Close the outer side of a hub-motor wheel and hold its outer bearing. Zero is the rim's outer end face, positive outward. The rim is 116 mm outside with a 104 mm bore, and has six M3 threads on a 110 mm circle in its end face. The bearing is a 6002, 32 mm across, and its outer ring lies from -2 to +7. The fixed 15 mm axle ends at +6.5. The stator's end is at -7 and must not be touched. Nothing may stand further out than +22, or it would meet walls before the guard rollers do. The bearing brings about 420 N radially, including scrubbing in turns. Water and detergent must stay out of the motor. A thousand a year are needed.

The bearing must run true to the rim, so the cover centres on a 103.94 mm spigot in the 104 mm bore. The spigot takes the 420 N; the six M3 screws hold the cover on and carry no radial load.

Both that spigot and the bearing seat need turning anyway, so at this volume I turn the whole piece from 6061 bar and save a casting tool. The seat is 31.98 mm for a press fit, and closed at the back, so the axle's end needs no seal of its own. A 26 mm recess behind the bearing keeps the turning cover off the standing inner ring and the axle.

An O-ring of 101 x 1.5 mm sits in a groove on the spigot. Its room is 1.2 mm deep, a squeeze of 20 percent. The inner face stops 2 mm short of the stator. Outside, the cover domes to 18 mm, within the 22 allowed, and is powder coated.

The model, in CadQuery:

```python
"""Wheel cover. z points outward; the rim's outer end face, the brief's zero, lies at z = 40."""

import cadquery as cq

CLEAR = {3: 3.4, 4: 4.5, 5: 5.5, 6: 6.6, 8: 9}  # clearance holes
TYRE_W = 40
RIM_D = 116
BEARING_D, BEARING_W, BEARING_AT = 32, 9, (8, 38)  # 6002
CUP_SEAT = BEARING_D - 0.02  # N7
ROTOR_D = 104
COVER_PCD, COVER_SCREW_COUNT, COVER_SPIGOT = 110, 6, 35

COVER_PROFILE = [(0, 49), (13, 49), (13, BEARING_AT[1] + BEARING_W), (CUP_SEAT / 2, BEARING_AT[1] + BEARING_W), (CUP_SEAT / 2, COVER_SPIGOT + 0.5), (CUP_SEAT / 2 + 0.5, COVER_SPIGOT),
                 (ROTOR_D / 2 - 0.43, COVER_SPIGOT), (ROTOR_D / 2 - 0.03, COVER_SPIGOT + 0.4), (ROTOR_D / 2 - 0.03, 36.4), (50.8, 36.4), (50.8, 38.6), (ROTOR_D / 2 - 0.03, 38.6), (ROTOR_D / 2 - 0.03, TYRE_W),
                 (RIM_D / 2, TYRE_W), (RIM_D / 2, 42.2), (RIM_D / 2 - 0.8, 43), (50, 43), (49, 47), (26, 54), (18, 54), (17, 56), (9, 56), (8.5, 58), (0, 58)]

cover_holes = (
    cq.Workplane("XY")
    .workplane(offset=TYRE_W)
    .polarArray(COVER_PCD / 2, 0, 360, COVER_SCREW_COUNT)
    .circle(CLEAR[3] / 2)
    .extrude(44 - TYRE_W)
)

cover = (
    cq.Workplane("XZ")
    .polyline(COVER_PROFILE)
    .close()
    .revolve(360, (0, 0, 0), (0, 1, 0))
    .cut(cover_holes)
)

result = cover
```
